A full-height PCIe card needs a part that closes the chassis opening and holds the circuit board. Datums, in mm: x from the long edge on the board's underside, y down from the chassis screw ledge, z inward from the outer face.

- Standard outline: face 18.42 wide, ending at y = 120; flange 19.05 wide from x = -3.17, reaching 11.43 outward.
- Chassis screw at x = 0, 5.08 outside the face. Locating pin at x = 5.98, needing a notch 3.05 wide and 4.2 deep.
- The chassis floor takes a centred tongue 10.2 wide from y = 112.75, which should bear lightly on the wall outside it.
- Board: underside at x = 1.27, 1.57 thick, rear edge at z = 1.9; 3.2 holes at z = 6.2, y = 59.46 and 94.46.
- Board parts reach x = 17.31. Below the board, stay above x = -1.4.
- A 5 mm screwdriver works from the component side.
- Load: 12 N either way across the board at the upper hole.
- Dry indoor air; 20,000 a year.

One piece of 0.86 mm DC01 steel does both jobs. At 20,000 a year a progressive die pays for itself, and nickel plating protects the steel.

Two ears, 8 mm wide, stand on a lip under the board. The lip is folded 0.41 mm inside the edge, so its upper face meets the board at 1.27 mm. With 12 N at an ear's very tip, the fold sees 12 × 9.8 / (8 × 0.86² / 6), about 120 MPa, below the 140 MPa taken as yield.

The sheet alone holds under two turns of M3 thread, so each hole has a 1 mm drawn collar. It ends at x = -0.59, inside the limit.

The opposite lip stiffens the face and clears the board's parts by 0.25 mm. Its 3 mm height leaves the screwdriver 0.7 mm.

Reliefs at three of the lips' four ends reach 0.44 mm past the bends. The tongue leans outward 3 degrees from y = 115.5, about 0.24 mm at its end, to touch the chassis wall.

The part in OpenSCAD (millimetres):

```openscad
// Bracket.

$fn = 96;

SCREW_X = 4.3;
SCREW_YS = [10.4, 45.4];
SHEET = 0.86;
BEND_R = 0.5;
FLANGE_BEND_R = 0.7;  // flange and tip are bent along the strip's rolling direction
BRACKET_L = 120;
BRACKET_W = 18.42;
FACE_TO_BOARD = 1.9;
FLANGE_TO_EDGE = 104.86;
EAR_SEAT = 1.27;  // from the ear edge to the board's underside, 17.15 from the other edge
TIP_W = 10.2;
TIP_ROOT = 112.75;
TIP_ANGLE = 3;  // the tip leans outward and bears lightly on the chassis wall
TIP_BEND = 115.5;
FLANGE_W = 19.05;
FLANGE_REACH = 11.43;
FLANGE_SHIFT = 3.17;
JOG_START = 3.5;
SLOT_W = 4.42;  // for the chassis screw, centred on the line of the ear edge
SLOT_FROM_FACE = 5.08;
NOTCH_W = 3.05;  // for the chassis's locating pin
NOTCH_DEPTH = 4.2;
NOTCH_FROM_EDGE = 10.92;
CORNER_R = 0.5;
FLANGE_R = 1.2;
LIP_H = 3;
LIP_START = 6.5;  // the upper edge's jog is shallow and runs into the lip's root
EAR_LIP_START = 15;  // the lip that carries the ears
RELIEF_W = 0.9;  // reliefs at the lips' ends reach past the bend
RELIEF_DEPTH = 1.8;
EAR_W = 8;
EAR_R = 2;
THREAD = 3;
COLLAR_H = 1;
EAR_YS = [for (y = SCREW_YS) FLANGE_TO_EDGE - y];
LIP_END = max(EAR_YS) + EAR_W / 2;
EAR_HOLE_Z = FACE_TO_BOARD + SCREW_X;
EAR_INSET = EAR_SEAT - SHEET;
BEND = BEND_R + SHEET;
TAPER = (BRACKET_W - TIP_W) / 2;
NOTCH_X = BRACKET_W - NOTCH_FROM_EDGE - NOTCH_W / 2;
RELIEFS = [
    [EAR_INSET, EAR_LIP_START - RELIEF_W / 2],
    [EAR_INSET, LIP_END + RELIEF_W / 2],
    [BRACKET_W, LIP_END + RELIEF_W / 2]
];
EPS = 0.01;

// Points along an arc, both ends included.
function arc(centre, r, from, to) =
    let (n = max(1, ceil(abs(to - from) * $fn / 360)))
    [for (i = [0:n]) let (a = from + (to - from) * i / n) centre + r * [cos(a), sin(a)]];

// Slot along x, length over its round ends.
module slot(length, width) {
    hull()
        for (side = [-1, 1])
            translate([side * (length - width) / 2, 0]) circle(d = width);
}

// Cutter that rounds a corner at the origin, with the material towards +x and +y.
module corner(r) {
    difference() {
        translate([-EPS, -EPS]) square(r + EPS);
        translate([r, r]) circle(r);
    }
}

// The face's strip with the flange's bend and the kicked tip.
module bent_strip() {
    outer_r = FLANGE_BEND_R + SHEET;
    bend_y = TIP_BEND - (FLANGE_BEND_R + SHEET / 2) * tan(TIP_ANGLE / 2);
    tip_l = BRACKET_L + SHEET - TIP_BEND;
    flange_centre = [FLANGE_BEND_R, -FLANGE_BEND_R];
    tip_centre = [bend_y, -FLANGE_BEND_R];

    // Point on the tip's surface, at a length from the end of its bend.
    function on_tip(radius, length) = tip_centre
        + radius * [sin(TIP_ANGLE), cos(TIP_ANGLE)]
        + length * [cos(TIP_ANGLE), -sin(TIP_ANGLE)];

    rotate([90, 0, 90])
        linear_extrude(2 * (BRACKET_W + EPS), center = true)
            polygon(concat(
                [[-SHEET, -BEND]],
                arc(flange_centre, outer_r, 180, 90),
                arc(tip_centre, outer_r, 90, 90 - TIP_ANGLE),
                [on_tip(outer_r, tip_l), on_tip(FLANGE_BEND_R, tip_l)],
                arc(tip_centre, FLANGE_BEND_R, 90 - TIP_ANGLE, 90),
                arc(flange_centre, FLANGE_BEND_R, 90, 180),
                [[0, -BEND]]
            ));
}

// The bracket's face seen from inside, up to the flange and without the lips.
module bracket_face() {
    top = FLANGE_W - FLANGE_SHIFT;
    root = BRACKET_W - BEND;
    ear_root = EAR_INSET + BEND;

    linear_extrude(4 * BEND, center = true)
        difference() {
            polygon([
                [-FLANGE_SHIFT, -SHEET - EPS], [top, -SHEET - EPS], [top, JOG_START],
                [root, LIP_START], [root, LIP_END],
                [BRACKET_W, LIP_END], [BRACKET_W, TIP_ROOT - TAPER], [BRACKET_W - TAPER, TIP_ROOT],
                [BRACKET_W - TAPER, BRACKET_L], [TAPER, BRACKET_L], [TAPER, TIP_ROOT], [0, TIP_ROOT - TAPER],
                [0, LIP_END], [ear_root, LIP_END], [ear_root, EAR_LIP_START], [0, EAR_LIP_START],
                [0, JOG_START + FLANGE_SHIFT], [-FLANGE_SHIFT, JOG_START]
            ]);
            translate([TAPER, BRACKET_L]) rotate(-90) corner(FLANGE_R);
            translate([BRACKET_W - TAPER, BRACKET_L]) rotate(180) corner(FLANGE_R);
            for (p = RELIEFS)
                translate(p) slot(2 * RELIEF_DEPTH, RELIEF_W);
        }
}

// The top flange: x as on the face, y from the outer face outward.
module top_flange() {
    translate([0, -SHEET, 0])
        rotate([-90, 0, 0])
            linear_extrude(SHEET)
                difference() {
                    translate([-FLANGE_SHIFT, FLANGE_BEND_R])
                        square([FLANGE_W, FLANGE_REACH - FLANGE_BEND_R]);
                    translate([-FLANGE_SHIFT, SLOT_FROM_FACE])
                        slot(2 * FLANGE_SHIFT + SLOT_W, SLOT_W);
                    // the slot's mouth and the outer corners
                    translate([-FLANGE_SHIFT, SLOT_FROM_FACE + SLOT_W / 2]) corner(FLANGE_R);
                    translate([-FLANGE_SHIFT, FLANGE_REACH]) rotate(-90) corner(FLANGE_R);
                    translate([FLANGE_W - FLANGE_SHIFT, FLANGE_REACH]) rotate(180) corner(FLANGE_R);
                    translate([NOTCH_X, FLANGE_REACH]) rotate(90) slot(2 * NOTCH_DEPTH, NOTCH_W);
                }
}

// A lip beyond its bend: x from the outer face inward, y as on the face.
module lip_beyond_bend(start, ears) {
    ear_top = EAR_HOLE_Z + EAR_W / 2;

    rotate([90, 0, 90])
        linear_extrude(SHEET)
            difference() {
                // round the inner corners at the ears' feet
                offset(r = -CORNER_R) offset(delta = CORNER_R) {
                    translate([start, BEND]) square([LIP_END - start, LIP_H - BEND]);
                    for (y = ears)
                        translate([y - EAR_W / 2, BEND]) square([EAR_W, ear_top - BEND]);
                }
                for (y = ears) {
                    translate([y - EAR_W / 2, ear_top]) rotate(-90) corner(EAR_R);
                    translate([y + EAR_W / 2, ear_top]) rotate(180) corner(EAR_R);
                }
                translate([start, LIP_H]) rotate(-90) corner(CORNER_R);
                // with ears, the last one stands flush with the lip's end
                if (len(ears) == 0)
                    translate([LIP_END, LIP_H]) rotate(180) corner(CORNER_R);
            }
}

// The quarter bend between the face and a lip, run slightly into both.
module lip_bend(start) {
    translate([0, LIP_END, 0])
        rotate([90, 0, 0])
            linear_extrude(LIP_END - start)
                polygon(concat(
                    arc([BEND, BEND], BEND, 180, 270),
                    [[BEND + EPS, 0], [BEND + EPS, SHEET]],
                    arc([BEND, BEND], BEND_R, 270, 180),
                    [[SHEET, BEND + EPS], [0, BEND + EPS]]
                ));
}

module lip(start, ears) {
    lip_bend(start);
    lip_beyond_bend(start, ears);
}

module bracket() {
    intersection() {
        bent_strip();
        bracket_face();
    }
    top_flange();
    translate([EAR_INSET, 0, 0]) lip(EAR_LIP_START, EAR_YS);
    translate([BRACKET_W, 0, 0]) mirror([1, 0, 0]) lip(LIP_START, []);
}

difference() {
    union() {
        bracket();
        // drawn and tapped collars
        for (y = EAR_YS)
            translate([EAR_INSET - COLLAR_H, y, EAR_HOLE_Z])
                rotate([0, 90, 0])
                    cylinder(h = COLLAR_H + EPS, d = THREAD + SHEET);
    }
    // threads
    for (y = EAR_YS)
        translate([EAR_INSET - COLLAR_H - EPS, y, EAR_HOLE_Z])
            rotate([0, 90, 0])
                cylinder(h = 2 * COLLAR_H + EPS, d = THREAD);
}
```
